This part seals the glass pane in a vacuum oven's door against the chamber's mouth.

- Chamber rim: ground flat, 4 mm thick, round a 286 mm square bore with 32 mm corner radii.
- The cabinet's front lies at least 9 mm behind the rim, with a 298 mm square opening round it.
- Pane: flat glass, free of fittings within 155 mm of the centre on every side. Glass and seal may be 1 mm out of flat together.
- Springs first press the pane on with 61 N. This must start the seal all round; the air then adds 8.5 kN.
- A shelf with ramped feet slides over the lower edge, so no more than 4 mm may stand into the bore.
- Up to 220 °C, with water and solvent vapour.
- It is removed and refitted by hand for cleaning.
- 400 a year, one per oven.

The seal must start under 61 N and then bear 8.5 kN, so two features share the work. A soft lip, 0.8 mm thick, stands 1.8 mm proud of the main bead. It reaches the glass first and folds outward, which covers the 1 mm of unevenness. The 3.5 mm bead then takes the air's load, 8,500 N / 1,100 mm = 7.7 N per mm of rim.

Silicone stands the heat and stays soft; the solvents in use are still to be tested on it. I mould it as a closed ring, so no joint crosses the bead. The mould parts behind the bead, which keeps flash off the sealing face.

Two legs straddle the rim. The slot between them is 2.8 mm wide on a 4 mm wall, so it grips without glue and pulls off by hand. The legs are 8.5 mm deep and stop at least 0.5 mm short of the cabinet's front. As moulded, the inner leg tapers from 2.5 mm proud of the bore to 0.6 mm, a ramp for the shelf on its way out.

CAD program (build123d, mm):

```python
"""Gasket. Straddles the rim. Its thin lip finds the pane and starts the seal; the bead (60 Shore A) bears the air's load, squeezed by a quarter."""

from build123d import *

UP = (0, 0, 1)
BORE = 286
BORE_R = 32
WALL = 4
GASKET_IN, GASKET_OUT, GASKET_BEAD, GASKET_LEG, GASKET_GRIP = 2.5, 2, 3.5, 8.5, 0.6
FLAP_REACH, FLAP_RISE, FLAP_T = 3.3, 2.7, 0.8  # the gasket's soft lip


def chamber_outline(grow):
    RectangleRounded(BORE + 2 * grow, BORE + 2 * grow, BORE_R + grow)


inner, outer, near, far = -GASKET_IN, WALL + GASKET_OUT, GASKET_GRIP, WALL - GASKET_GRIP
root, flap = Vector(outer, GASKET_OUT), Vector(FLAP_REACH, FLAP_RISE)
across = Vector(UP).cross(flap).normalized() * FLAP_T
with BuildPart() as gasket:
    with BuildSketch(mode=Mode.PRIVATE) as mouth:
        chamber_outline(0)
    with BuildSketch(Plane.XZ.shift_origin((BORE / 2, 0, 0))):
        with BuildLine():
            bead = RadiusArc((inner, 0), (inner + GASKET_BEAD, GASKET_BEAD), GASKET_BEAD)
            Polyline(bead @ 1, (far, GASKET_BEAD), root + across - flap / 8, root + across + flap, root + flap, root,
                     (outer, -GASKET_LEG), (far, -GASKET_LEG), (far, 0), (near, 0), (near, -GASKET_LEG),
                     (-near, -GASKET_LEG), bead @ 0)  # the inner leg is a ramp for the shelf
        make_face()
    sweep(path=mouth.wire())

result = gasket.part
```
